Along the top of each side of a model dump truck's body we want a raised edge, as full-size bodies have. Excavator buckets will knock against it. It carries no payload. Quantity: 400 a year, and the left and right sides should share one part.

It goes on the outside of a 3 mm plate of 5052 aluminium, which is painted afterwards. Datum: the corner where the plate's top edge, level until there, turns down to the tail. The tail end is 136 mm behind and 73 mm below.

Countersunk screw heads, 6.7 mm across, must stay reachable. They sit at 325 mm forward and 9.5 below, 174 forward and 11.5 below, 72 forward and 11.5 below, and 95 behind and 65.5 below. Another guard on the plate ends 334 mm forward of the datum. There is at least 10 mm of free room outward and past the tail.

The screw heads limit the width. Two of them reach up to about 8 mm below the plate's edge, so the strip is 7.5 mm wide, its top standing 0.5 mm above that edge where it is level, and rising to 3.4 mm above it at the tail. A driver can still get at every screw, as long as no weld runs along the strip's lower edge within 10 mm of those two: only 1.1 mm is left between strip and head.

It is cut from 5052 plate, the same alloy as its neighbour, so the two weld together and take paint alike. At 4 mm it stands clearly proud, and a bucket meets the strip before it meets the side.

Laser cutting gives the bend at the datum in one piece, with a 12 mm radius on top. A bent bar would need a tight edgewise bend there. The front end starts 316 mm forward, just behind the first screw, and is cut at a slant. The tail end runs 6 mm past the plate.

A small lug with a 2.9 mm hole hangs below the strip near the bend. It is for looks only: the plate is solid behind it, so no screw or hook goes through. The outline is flat and has no front or back, so one part fits both sides.

The part in FreeCAD (millimetres):

```python
"""Top strip. x runs rearward and z up; the brief's datum corner is at x = 352, z = 301.5, and y = 0 is the middle of the thickness."""

from math import radians, tan

import FreeCAD as App
import Part
from FreeCAD import Vector

CLEAR = {1.6: 1.8, 2: 2.4, 2.5: 2.9, 3: 3.4, 4: 4.5, 5: 5.5}
STRIP_T = 4
STRIP_W = 7.5
FLOOR_X = 128
FLOOR_Z = 152
FLOOR_SLOPE = 11.5
TOP_Z = 302
TOP_END_X = 352
TAIL_X = 488
STRIP_X, STRIP_TIP, STRIP_LUG = 36, (494, 229), (343, 284.5)


def floor_z(x):
    return FLOOR_Z + (x - FLOOR_X) * tan(radians(FLOOR_SLOPE))


def plate(points, thickness):
    """A polygon of (x, z) points, extruded about y = 0; a third number rounds that corner."""
    corners = [Vector(p[0], -thickness / 2, p[1]) for p in points]
    face = Part.Face(Part.makePolygon(corners + corners[:1]))
    solid = face.extrude(Vector(0, thickness, 0))
    for p in points:
        if len(p) > 2:
            middle = Vector(p[0], 0, p[1])
            edges = [e for e in solid.Edges if e.CenterOfMass.distanceToPoint(middle) < 1e-4]
            solid = solid.makeFillet(p[2], edges)
    return solid


def shifted(points, gap):
    """The polyline moved to its left by gap, with mitred corners."""
    ends = [Vector(p[0], p[1], 0) for p in points]
    ways = [(b - a).normalize() for a, b in zip(ends, ends[1:])]
    lefts = [Vector(-w.y, w.x, 0) for w in ways]
    pairs = zip([lefts[0], *lefts], [*lefts, lefts[-1]])
    return [tuple(p + (a + b) * (gap / (1 + a.dot(b))))[:2] for p, (a, b) in zip(ends, pairs)]


def make_top_strip():
    edge = [STRIP_TIP, (TOP_END_X + 2, TOP_Z), (STRIP_X, TOP_Z)]
    corner, low = shifted(edge, STRIP_W)[1], TOP_Z - STRIP_W
    x, z = STRIP_LUG
    points = [
        (*STRIP_TIP, 1),
        (*edge[1], 12),
        edge[2],
        (STRIP_X + 3, low),
        (x - 9, low),
        (x, z - 8, 3.5),
        corner,
        (TAIL_X - 4, floor_z(TAIL_X) + 0.5),
        (STRIP_TIP[0], STRIP_TIP[1] - 2.5),
    ]
    strip = plate(points, STRIP_T)
    hole = Part.makeCylinder(CLEAR[2.5] / 2, STRIP_T + 2, Vector(x, -STRIP_T / 2 - 1, z), Vector(0, 1, 0))
    return strip.cut(hole)


result = make_top_strip()
Part.show(result)
```
